- Closes a drone's hollow front arm from below and is the landing leg on that corner.
- Datum: arm pivot at the hub's underside; x outward, y forward, z up.
- Arm underside: z 0 as far as x 15, −1.9 at x 18.4, rising evenly to 1.5 at x 71.8.
- Trough, centred on y 4.2, from x 9.4: 3.6 mm wide at the neck, 5.0 at x 18.4, 8.6 from x 28.6 to 65.7, then 7.3 as far as the room under the motor.
- Screw bosses for 1.7 mm screws at x 31 and 62.2, ending 2.5 mm above the underside.
- Motor at x 75.8, y 4.2, rim at z 12.1; going up, its axis leans 5.6° inboard and 6.3° aft. Below it is a round room, 14.3 mm at its mouth; screw heads hang to 4.7 mm below the rim. Wires leave inboard.
- A light board and a window stand on the cover between the screws.
- Ground: 42.9 mm below the rim, along the motor's axis.
- Loads at the foot: 10 N upward, 5 N forward.
- 100,000 a year.

One moulding does both jobs: a 1.1 mm strip that fills the trough's mouth with 0.15 mm of play, and a leg under the outer edge of the motor. ABS takes the knocks.

The leg tapers from 8.2 × 6.4 mm to 5.6 × 4.4 mm and is cored to 1.6 mm walls, so that it cools evenly and stays light. 5 N at the foot, some 32 mm below the arm, bends its root with 160 N·mm, only about 4 MPa. The weaker place is where the leg meets the arm, because two small screws shouldn't carry that moment. A collar therefore rises about 5 mm into the round room under the motor and passes the knock into its wall. It stops 0.5 mm below the motor's screw heads, and a 5.2 mm gap on its inboard side lets the wires out.

The cover's screw heads are sunk 1.5 mm into wells.

The part in build123d (millimetres):

```python
"""Front right cover."""

import functools
import math
from build123d import *

TRIM = 7  # the pivots lean forward, so that the rear arms fold under the front ones
WALL = 1.1
DRAFT = 0.7
SCREW_HOLE_D, WELL_D = 2.0, 3.7  # clearance for a 1.7 mm screw's shank and head
HUB_H = 7
ARM_L, ARM_OFFSET, ARM_SWEEP = 75.8, 4.2, 26.4
POD_D = 17.6
POD_ROOM_D = 14.3
MOTOR_CANT = 2.5  # inward, along the arm
RIM_Z = {"front": 12.1, "rear": 8.5}
NECK_HALF, BEAM_HALF, SIDE_LEAN = 4.7, 5.4, 1.2
NECK_WALL, NECK_END, NECK_ROOM_X = 2.9, 28.6, 9.6  # the walls are thicker from the hub to there
ARM_ROWS = {  # x, half width, bottom, top, chamfer
    "front": [(5, NECK_HALF, 0, HUB_H, 1), (15, NECK_HALF, 0, HUB_H, 1), (18.4, BEAM_HALF, -1.9, 8.7, 1.9), (ARM_L - 4, BEAM_HALF, 1.5, 12.4, 1.9)],
    "rear": [(5, NECK_HALF, 0, HUB_H, 1), (16.2, NECK_HALF, 0, HUB_H, 1), (17.6, 5, 0, 8.2, 1.7), (22.6, 5.2, 0, 8.3, 1.8), (25.8, BEAM_HALF, -2.8, 8.4, 1.9), (ARM_L - 4, BEAM_HALF, -2.2, 9.3, 1.9)],
}
FLARE = [(15, 0), (11, 0.2), (8, 0.7), (5.8, 1.4), (4, 2.1), (0, 1.7)]  # distance from the motor, and how much the beam widens there
WINDOW_X = 46.6
COVER_SCREW_X = (WINDOW_X - 15.6, WINDOW_X + 15.6)
COVER_PLAY, COVER_WELL = 0.15, 1.5
LEG_AT, LEG_TOP, LEG_TIP, LEG_END = (4.8, 2.1), (8.4, 6.6), (5.6, 4.4), -42.85
COLLAR_TOP, COLLAR_BORE_D, COLLAR_GAP = -5.2, 10.6, 5.2  # the front covers' spigot in the pod


def tan(degrees):
    return math.tan(math.radians(degrees))


def both(half):
    """A whole outline from its left half."""
    return [*half, *[(-x, *rest) for x, *rest in reversed(half)]]


def rectangle(x0, x1, y0, y1, r=0):
    return [(x0, y0, r), (x1, y0, r), (x1, y1, r), (x0, y1, r)]


def outline(points, z=0, inset=0):
    """A closed wire through anticlockwise corners (x, y, radius), moved inward by inset."""
    corners = [Vector(p[0], p[1], z) for p in points]
    runs = []
    for k, corner in enumerate(corners):
        come, go = (corner - corners[k - 1]).normalized(), (corners[(k + 1) % len(corners)] - corner).normalized()
        corner += Vector(0, 0, 1).cross(come + go) * (inset / (1 + come.dot(go)))
        turn = math.atan2(come.cross(go).Z, come.dot(go))
        if len(points[k]) < 3 or not points[k][2]:
            runs.append([corner])
            continue
        radius = max(points[k][2] - inset * math.copysign(1, turn), 0.25)
        reach = radius * math.tan(abs(turn) / 2)
        runs.append([corner - come * reach, corner + (go - come).normalized() * (radius / math.cos(turn / 2) - radius), corner + go * reach])
    edges = []
    for run, following in zip(runs, runs[1:] + runs[:1]):
        if len(run) == 3:
            edges.append(Edge.make_three_point_arc(*run))
        edges.append(Edge.make_line(run[-1], following[0]))
    return Wire(edges)


def ruled(wires):
    return Solid.make_loft(list(wires), ruled=True)


def prism(points, root, tip, draft=DRAFT, inset=0):
    """An outline that has its size at the tip and grows toward the root."""
    return ruled([outline(points, root, inset - abs(tip - root) * tan(draft)), outline(points, tip, inset)])


def post(x, y, root, tip, d, draft=DRAFT):
    """A round boss or core pin, d across at its tip."""
    length, way = abs(tip - root), math.copysign(1, tip - root)
    plane = Plane((x, y, root), z_dir=(0, 0, way))
    return Solid.make_cone(d / 2 + length * tan(draft), d / 2, length, plane) if draft else Solid.make_cylinder(d / 2, length, plane)


def block(x0, x1, y0, y1, z0, z1):
    return Solid.make_box(x1 - x0, y1 - y0, z1 - z0, Plane((x0, y0, z0)))


def under(plane, size=300):
    return plane * block(-size, size, -size, size, -size, 0)


def cut(*shapes):
    add(list(shapes), mode=Mode.SUBTRACT)


def motor_plane(end):
    """The pod's rim: upright when the aircraft stands, but for the inward cant."""
    heading = ARM_SWEEP if end == "rear" else 180 + ARM_SWEEP
    up = Vector(0, tan(TRIM), 1).rotate(Axis.Z, -heading) - Vector(tan(MOTOR_CANT), 0, 0)
    return Plane((ARM_L, ARM_OFFSET, RIM_Z[end]), x_dir=(up.Z, 0, -up.X), z_dir=up)


def on_motor(end, x, y, z):
    return motor_plane(end).from_local_coords((x, y, z))


def underside(end, x):
    """The beam's sloping underside at x, on its middle line."""
    (x0, _, z0, *_), (x1, _, z1, *_) = ARM_ROWS[end][-2:]
    return Plane((x, ARM_OFFSET, z0 + (z1 - z0) * (x - x0) / (x1 - x0)), x_dir=(x1 - x0, 0, z1 - z0), z_dir=(z0 - z1, 0, x1 - x0))


def under_arm(end, lift=0.0):
    """All that lies under the arm's stepped underside."""
    rows = ARM_ROWS[end]
    step = [(x + 0.4 * lift, z + lift) for x, _, z, *_ in rows[-3:-1]]
    line = [(-60, lift), *step, (150, underside(end, 150).origin.Z + lift)]
    return Solid.extrude(Face(Plane.XZ.offset(-60) * outline([(-60, -90), (150, -90), *line[::-1]])), (0, -120, 0))


def beam(end, wall=0.0, stop=None):
    """The beam through its rows, or with wall its hollow, which is open below."""
    *rows, last = ARM_ROWS[end]
    first, wires = rows[-1], []
    for x, wider in [(NECK_END, 0), (stop, 0)] if stop else [(ARM_L - back, wider) for back, wider in FLARE]:
        _, half, bottom, top, edge = (a + (b - a) * (x - first[0]) / (last[0] - first[0]) for a, b in zip(first, last))
        rows.append((x, half + wider, bottom, top, edge + wider))
    for x, half, bottom, top, edge in rows:
        thick = wall + NECK_WALL - WALL if stop and x < NECK_END else wall
        side = lambda z: half - thick - (z - bottom) * tan(SIDE_LEAN)
        low, high, edge = bottom - 1 - wall, top - thick, edge - 0.5 * wall
        wires.append(Plane.YZ.shift_origin((0, ARM_OFFSET, 0)).offset(x) * outline(both([(side(low), low), (side(high - edge), high - edge), (side(high - edge) - edge, high)])))
    return ruled(wires)


def pod_cone(end, grow=0.0):
    """Leans half as much as the motor, so that it draws both along the pivot and along the leg."""
    up, low = motor_plane(end).z_dir, on_motor(end, 0, 0, -7)
    draft = up.get_angle(Vector(0, 0, 1)) / 2 + DRAFT
    mouth = Plane((low.X, low.Y, underside(end, ARM_L).origin.Z), x_dir=(1 + up.Z, 0, -up.X), z_dir=up + Vector(0, 0, 1))
    return mouth * post(0, 0, -3, 10, POD_ROOM_D + 2 * grow - 20 * tan(draft), draft)


def cover_seat(end, x):
    """Height of the face on which a cover screw's head bears."""
    return underside(end, x).origin.Z + COVER_WELL


def leg_place():
    """Under the pod's outer edge, with y pointing inward."""
    return motor_plane("front").location * Pos(*LEG_AT) * Rot(0, 0, 90 + math.degrees(math.atan2(LEG_AT[1], LEG_AT[0])))


def leg(inset=0.0):
    """The front leg along the motor's axis, or with inset its core."""
    levels = [(LEG_TOP, -8 + 2 * inset, 2.6), (LEG_TIP, LEG_END + 1.4 * inset, 1.7)]
    shape = ruled(outline(rectangle(-w / 2, w / 2, -t / 2, t / 2, r), z, inset) for (w, t), z, r in levels)
    return leg_place() * (shape if inset else shape.fillet(0.9, shape.faces().sort_by(Axis.Z)[0].edges()))


def cover_wells(end, grow=0.0):
    return [post(x, ARM_OFFSET, cover_seat(end, x) - 3, cover_seat(end, x) + grow, WELL_D - 0.2 + 2 * grow, 9) for x in COVER_SCREW_X]


@functools.cache
def cover_of(end):
    plane, plug = motor_plane(end), pod_cone(end, -COVER_PLAY)
    strip = beam(end, WALL + COVER_PLAY, ARM_L - POD_D / 2 - 0.2 - WALL - COVER_PLAY) - block(0, NECK_ROOM_X + COVER_PLAY, -9, 20, -5, 9)
    with BuildPart() as cover:
        add(strip)
        add(block(ARM_L - 14, ARM_L - 3, ARM_OFFSET - 3.5, ARM_OFFSET + 3.5, -5, 6))
        add(plug)
        add(under_arm(end, WALL), mode=Mode.INTERSECT)
        add([post(x, ARM_OFFSET, cover_seat(end, x) - 2, cover_seat(end, x) + 1, WELL_D + 1.5, 9) for x in COVER_SCREW_X])
        cut(under_arm(end), *cover_wells(end), *[post(x, ARM_OFFSET, -5, 9, SCREW_HOLE_D + 0.1, 0) for x in COVER_SCREW_X])
        if end == "front":
            room = plane * (post(0, 0, 0, -13, COLLAR_BORE_D) + prism(rectangle(-9, 0, -COLLAR_GAP / 2, COLLAR_GAP / 2), 0, -7.8))
            room -= leg_place() * prism(rectangle(-LEG_TOP[0] / 2, LEG_TOP[0] / 2, -LEG_TOP[1] / 2, LEG_TOP[1] / 2, 2.6), -14, 1, inset=0.2)
            add((plug & under(plane.offset(COLLAR_TOP))) - room - under_arm(end, WALL / 2))  # takes the leg's knocks into the pod
            add(leg() & under_arm(end))
            cut(leg(1.5), leg_place() * prism(rectangle(-2.6, 2.6, -6, 0), 0, -12, 2) - under_arm(end))
    return cover.part


result = cover_of('front')
```
